A transformer of 326 kg is craned by four ears, two on each of the steel beams that clamp its core. Design the ear.

- It is welded to the flat, upright back of a 4 mm steel beam, 100 mm high. The beam's top edge is rounded, so the flat ends 8 mm below the top.
- Takes a sling hook or a 5/8 in shackle: 19 mm pin, eyes about 38 mm across. The eyes must turn freely above the beam.
- Two ears may have to carry everything, 1,600 N each upright. The slings lean up to 30° from upright, along the beam.
- The core's yoke ends 59 mm to one side of the ear's centre line.
- The case lid, when fitted, is 171 mm above the beam's top.
- Indoor use; lifted a few times in its life.
- 8,000 a year.

Slings that lean along the beam pull the ear sideways, so it stands flat against the beam, edge-on to that pull. It is a 6 mm plate of S235, 55 mm wide with a round head, laser-cut, tumbled and painted with the beam.

The sideways pull is 1,600 × tan 30° = 920 N, acting 48 mm above the flat of the beam. Across the 55 mm width that bends the plate at 920 × 48 / (6 × 55² / 6) = 15 MPa. Turned square to the slings, it would bend over its 6 mm thickness, at about 134 MPa.

The 25 mm hole passes the 19 mm pin with room to fit it. A leaning sling pulls with 1,600 / cos 30° = 1,850 N. A rim of 15 mm all round leaves a shear stress of 1,850 / (2 × 15 × 6) = 10 MPa past the hole.

The hole's centre is 40 mm above the beam, so a 38 mm shackle eye clears it by 21 mm. Below, 50 mm of plate laps the beam and can be welded along both sides and the foot.

The model, in FreeCAD:

```python
"""Lifting ear. Stands in the plane of the slings; the origin is its hole, on the face that lies on the clamp."""

import math

import FreeCAD as App
import Part
from FreeCAD import Vector

PLATE_CORNER = 5
EAR_T = 6
EAR_LAP = 50
EAR_HOLE, EAR_RIM, EAR_UP = 25, 15, 40  # for a sling hook or a 5/8 in shackle, above the flange

radius = EAR_HOLE / 2 + EAR_RIM
bottom = -(EAR_UP + EAR_LAP)
inset = PLATE_CORNER * (1 - math.sqrt(0.5))  # from the sharp corner to the middle of its arc

p1 = Vector(-radius, bottom + PLATE_CORNER, 0)
p2 = Vector(-radius + PLATE_CORNER, bottom, 0)
p3 = Vector(radius - PLATE_CORNER, bottom, 0)
p4 = Vector(radius, bottom + PLATE_CORNER, 0)
p5 = Vector(radius, 0, 0)
p6 = Vector(-radius, 0, 0)

outline = Part.Wire([
    Part.Arc(p1, Vector(-radius + inset, bottom + inset, 0), p2).toShape(),
    Part.LineSegment(p2, p3).toShape(),
    Part.Arc(p3, Vector(radius - inset, bottom + inset, 0), p4).toShape(),
    Part.LineSegment(p4, p5).toShape(),
    Part.Arc(p5, Vector(0, radius, 0), p6).toShape(),
    Part.LineSegment(p6, p1).toShape(),
])
ear = Part.Face(outline).extrude(Vector(0, 0, EAR_T))
ear = ear.cut(Part.makeCylinder(EAR_HOLE / 2, EAR_T + 2, Vector(0, 0, -1)))

result = ear
Part.show(result)
```
